A rack's controls cabinet needs a floor and a rear wall that carry about 5 kg of drives, supplies, relays and wiring, and part them from a moving axis behind. The datum is mid-width on the base frame, whose top is the floor's plane. The front member is centred 265 mm forward. Cross members with upward slots lie at ±300 mm. A rear member's front face is 20 mm behind the datum, its slot 216 mm up and its top at 231 mm. Posts leave 1,100 mm of width. Split cable entries in the wall need openings of 36 x 24 mm at -505 mm, 22 mm up, and at 478 mm, 38 mm up, and one of 70 x 24 mm at 275 mm, 20 mm up. Two M20 glands pass the floor. Everything must earth reliably. Forty a year.

Floor and wall are one sheet with a single bend, so there is no seam between the electrics and the moving axis, and most of the cabinet can be wired on a bench and slid in. It is 1,090 mm wide, 285 mm deep and 228 mm high, which leaves 5 mm at each post and 3 mm under the rear member's top.

The sheet is 1.9 mm galvanised steel, left unpainted: the zinc protects it and lets toothed washers make earth contact anywhere.

Once fitted, the back of the wall can't be reached. Whatever is screwed on is therefore fixed from inside the cabinet, in self-clinching nuts: M4 for units, M3 for the circuit board, and two M5 in the floor for earth leads.

The laser cuts the outline and the three cable openings, whose 8 mm corners suit the split entries. Two screws hold the floor and three the wall.

The model, in OpenSCAD:

```openscad
// Backplate. The cabinet's floor and mounting wall. z = 0 lies on the base frame.

$fn = 96;
eps = 0.1;

GAUGE_14 = 1.9;
CLEAR_M5 = 5.5;
CLINCH_HOLE_M3 = 4.2;
CLINCH_HOLE_M4 = 5.4;
CLINCH_HOLE_M5 = 6.4;
P = 30;
D = 560;
BASE_Z = 100;
DECK_Z = 361;
FLOOR_Z = BASE_Z + P;
DECK_REAR = 50;
CROSS_X = 300;
ISOLATOR_X = -482;
WIDE_WAY = [70, 24];
NARROW_WAY = [36, 24];
WAY_R = 8;
LEAD_PITCH = 8;
AXIS_UP = 32;
CHANNEL_FLOOR = 10;
BED_AXIS_Z = FLOOR_Z + CHANNEL_FLOOR + AXIS_UP;
PANEL_Y = DECK_REAR - P - GAUGE_14;
PANEL_W = 1090;
PANEL_Z = 260;
DRIVE_Z = 250;
DIN_X = -400;  // IEC 60715 top-hat rail 35 x 7.5
DIN_STOP = 12;
MODULE_ROW = [
    36,    // Breaker
    45,    // Contactor
    45,    // Contactor
    22.5,  // Safety relay
    60,    // Terminal row
    150,   // Motion controller
    30,    // Ethernet switch
    16     // Brake relay
];
DIN_L = sum(MODULE_ROW) + 2 * DIN_STOP;
FILTER_X = -460;
FILTER_HOLES = 100;
BOARD_X = 112;
DRIVE_X = [225, 290];
DRIVE_HOLES = 150;
SUPPLY_X = 440;
SUPPLY_HOLES = 113;
BOARD_HOLES = [for (x = [-65, 0, 65], y = [-40, 40]) [x, y]];
DUCT_Y = -70;
DUCT_SCREWS = [-400, 400];
RESISTOR_AT = [392, 160];
RESISTOR_HOLES = 104;
GLAND_AT = [-450, -122];
LAN_GLAND_AT = [-15, -140];
EARTH_AT = [-400, -150];
BOND_AT = [-370, -150];
GLAND_HOLE = 20.2;
MOTOR_WAY = [-505, 152];
CHAIN_WAY = [275, 150];
LIMIT_WAY = [478, BED_AXIS_Z - LEAD_PITCH / 2];
ISOLATOR_Y = -172;
ISOLATOR_FEET = [for (s = [-1, 1]) [s * 10, 20]];
PANEL_FLOOR_SCREWS = [for (s = [-1, 1]) [s * CROSS_X, -190]];
PANEL_TOP_SCREWS = [-420, 0, 420];

function sum(v, k = 0) = k < len(v) ? v[k] + sum(v, k + 1) : 0;
function row(count, pitch, middle = 0) =
    [for (k = [0 : count - 1]) middle + (k - (count - 1) / 2) * pitch];
function span(size, middle = 0) = [middle - size / 2, middle + size / 2];
function arc(centre, r, from, to, steps = 24) =
    [for (k = [0 : steps])
        let (a = from + (to - from) * k / steps)
        centre + r * [cos(a), sin(a)]];

STOP_SCREWS = [[DIN_X + DIN_STOP / 2, PANEL_Z], [DIN_X + DIN_L - DIN_STOP / 2, PANEL_Z]];
DIN_SCREWS = [for (x = row(3, 175, DIN_X + DIN_L / 2)) [x, PANEL_Z]];
RESISTOR_SCREWS = [for (x = span(RESISTOR_HOLES, RESISTOR_AT[0])) [x, RESISTOR_AT[1]]];
FILTER_SCREWS = [for (s = [-1, 1]) [FILTER_X, PANEL_Z + s * FILTER_HOLES / 2]];
DRIVE_SCREWS = [for (x = DRIVE_X, s = [-1, 1]) [x, DRIVE_Z + s * DRIVE_HOLES / 2]];
SUPPLY_SCREWS = [for (z = span(SUPPLY_HOLES, PANEL_Z)) [SUPPLY_X, z]];
WALL_SCREWS = concat(STOP_SCREWS, DIN_SCREWS, FILTER_SCREWS, DRIVE_SCREWS, SUPPLY_SCREWS, RESISTOR_SCREWS);
ISOLATOR_SCREWS = [for (p = ISOLATOR_FEET) [ISOLATOR_X, ISOLATOR_Y] + p];
FLOOR_SCREWS = concat([for (x = DUCT_SCREWS) [x, DUCT_Y]], ISOLATOR_SCREWS);
BOARD_SCREWS = [for (p = BOARD_HOLES) [BOARD_X, PANEL_Z] + p];

t = GAUGE_14;
rear = PANEL_Y + GAUGE_14;

module drill(points, d) {
    for (p = points)
        translate([p[0], p[1], -eps])
            cylinder(d = d, h = t + 2 * eps);
}

module window(at, size, r) {
    translate([at[0], at[1], -eps])
        linear_extrude(t + 2 * eps)
            offset(r = r)
                square(size - 2 * [r, r], center = true);
}

// Places cutters, given in x and z above the cabinet's base, on the wall's rear face.
module on_wall() {
    translate([0, rear, -FLOOR_Z])
        rotate([90, 0, 0])
            children();
}

// Sheet bent at a radius of one thickness, its section given in y and z.
module sheet() {
    front = P / 2 - D / 2;
    top = DECK_Z - 3 - FLOOR_Z;
    bend = [rear - 2 * t, 2 * t];
    rotate([90, 0, 90])
        linear_extrude(PANEL_W, center = true)
            polygon(concat(
                [[front, 0]],
                arc(bend, 2 * t, -90, 0),
                [[rear, top], [rear - t, top]],
                arc(bend, t, 0, -90),
                [[front, t]]
            ));
}

difference() {
    sheet();

    on_wall() {
        drill(WALL_SCREWS, CLINCH_HOLE_M4);
        drill(BOARD_SCREWS, CLINCH_HOLE_M3);
        drill([for (x = PANEL_TOP_SCREWS) [x, DECK_Z - P / 2]], CLEAR_M5);
    }

    drill(PANEL_FLOOR_SCREWS, CLEAR_M5);
    drill(FLOOR_SCREWS, CLINCH_HOLE_M4);
    drill([EARTH_AT, BOND_AT], CLINCH_HOLE_M5);
    drill([GLAND_AT, LAN_GLAND_AT], GLAND_HOLE);

    on_wall() {
        window(MOTOR_WAY, NARROW_WAY, WAY_R);
        window(CHAIN_WAY, WIDE_WAY, WAY_R);
        window(LIMIT_WAY, NARROW_WAY, WAY_R);
    }
}
```
